- Keeps the steel foot of a table-top jewellery stand from scratching furniture.
- It lies under a flat painted disc, 140 mm across. At the disc's centre is the end of a 6.35 mm pole, level with the underside.
- The disc's lower edge may carry a slight burr.
- The stand tips about this part's outer edge, so it must support the foot to a radius of at least 65 mm.
- It carries 28 N, stand and jewellery together.
- It shouldn't show from above or catch when the stand is pushed along a table.
- Quantity: 20,000 a year, for dry rooms.

Felt is soft enough for polished wood, and self-adhesive sheet needs no glue at assembly. The pad is a plain disc, so a steel-rule die cuts it in one stroke.

At 136 mm across it supports the foot to a radius of 68 mm and stays 2 mm inside the steel edge. There it is out of sight, and its rim is less likely to be caught and peeled.

There is no hole in the middle, so the felt also covers the end of the pole. A thickness of 1 mm lifts the burr off the table. The pressure is only 28 N / 14,500 mm² = 0.002 MPa, so the felt hardly flattens.

The part in CadQuery (millimetres):

```python
"""Pad."""

import cadquery as cq

PAD_D, PAD_T = 136, 1  # felt under the base

result = cq.Workplane("XY").circle(PAD_D / 2).extrude(PAD_T)
```
